- Holds both ends of an open GT2 belt against a flat face, so that the belt pulls a printer's bed or head.
- Belt: 6 wide, pitch 2, backing 0.63, teeth 0.75 high. Its back lies on the face and its teeth look down.
- Datum: the face, at the belt's middle; x along the belt, z up into the face.
- The face has two 2.4 mm pilot holes at x ±7, y −6.4.
- In one place, on the head, a 12 mm cylinder stands along z at x 0, y −13. There a wall also runs along the belt at y 6, from the face to 11.7 below it.
- The belt's return run passes 11 mm below the face.
- Largest pull on one end: 44 N.
- The user must be able to put the belt in with the clamp already in place.
- Room temperature. 12,000 a year, two in each machine.

Friction alone would creep under 44 N, so the clamp locks the teeth. Eleven ribs at 2 mm pitch, 0.8 wide and 0.6 high, stand on a jaw 21 long. Each belt end gets about five. One rib then carries 9 N, or 9 / (0.8 × 6) = 1.9 MPa in shear.

Both M3 screws are on one side of the belt, through a heel that rests on the face. The other side is open and bevelled, so on the bed a belt end slides in sideways with the screws loose. On the head the wall is only 1.5 from the clamp, too near for a belt 6 wide. There each end is pushed in along x, with both screws turned back two turns: that lowers the clamp by 1 mm, and the teeth need 0.7 to pass over the ribs. Tightened, the slot is 1.28 high for a belt of 1.38, a bite of 0.1.

The heel has a round relief of 12.4 for the cylinder. The whole clamp is 4.4 thick, well clear of the return run.

PLA is stiff enough. It is printed flat and solid in 0.1 mm layers, because ribs 0.6 high would be only three layers at 0.2.

CAD program (CadQuery, mm):

```python
"""Belt clamp. With the face above it forms a ribbed slot, which takes each end of a belt, from the side on the bed and along x on the head, and locks its teeth; the belt runs along x."""

import cadquery as cq

M3_CLEAR = 3.4
BELT_PITCH = 2
BELT_W = 6
BELT_BACK = 0.63
BELT_TOOTH = 0.75
CLAMP_L, CLAMP_T, CLAMP_SCREW_OUT, CLAMP_SCREW_GAP, CLAMP_HEEL, CLAMP_TOE, CLAMP_BITE = 21, 3, 6.4, 14, 10, 4.5, 0.1
CLAMP_RIBS, CLAMP_RIB_W, CLAMP_RIB_H = 11, 0.8, 0.6
BELT_Y = 24
PROBE_Y = 11
PROBE_D = 12

CLAMP_H = BELT_BACK + BELT_TOOTH + CLAMP_T

jaw = CLAMP_BITE - BELT_BACK - BELT_TOOTH
section = [(-CLAMP_HEEL, 0), (-BELT_W / 2 - 0.3, 0), (-BELT_W / 2 - 0.3, jaw), (CLAMP_TOE - 1, jaw), (CLAMP_TOE, jaw - 0.6), (CLAMP_TOE, -CLAMP_H), (-CLAMP_HEEL, -CLAMP_H)]

ribs = (
    cq.Workplane("XY", origin=(0, 0, jaw))
    .rarray(BELT_PITCH, 1, CLAMP_RIBS, 1)
    .rect(CLAMP_RIB_W, BELT_W + 0.6)
    .extrude(CLAMP_RIB_H)
)

clamp = (
    cq.Workplane("YZ")
    .polyline(section)
    .close()
    .extrude(CLAMP_L / 2, both=True)
    .union(ribs)
    .copyWorkplane(cq.Workplane("XY"))
    .pushPoints([(0, PROBE_Y - BELT_Y)])
    .hole(PROBE_D + 0.4)
    .copyWorkplane(cq.Workplane("XY"))
    .pushPoints([(x, -CLAMP_SCREW_OUT) for x in (-CLAMP_SCREW_GAP / 2, CLAMP_SCREW_GAP / 2)])
    .hole(M3_CLEAR)
)

result = clamp
```
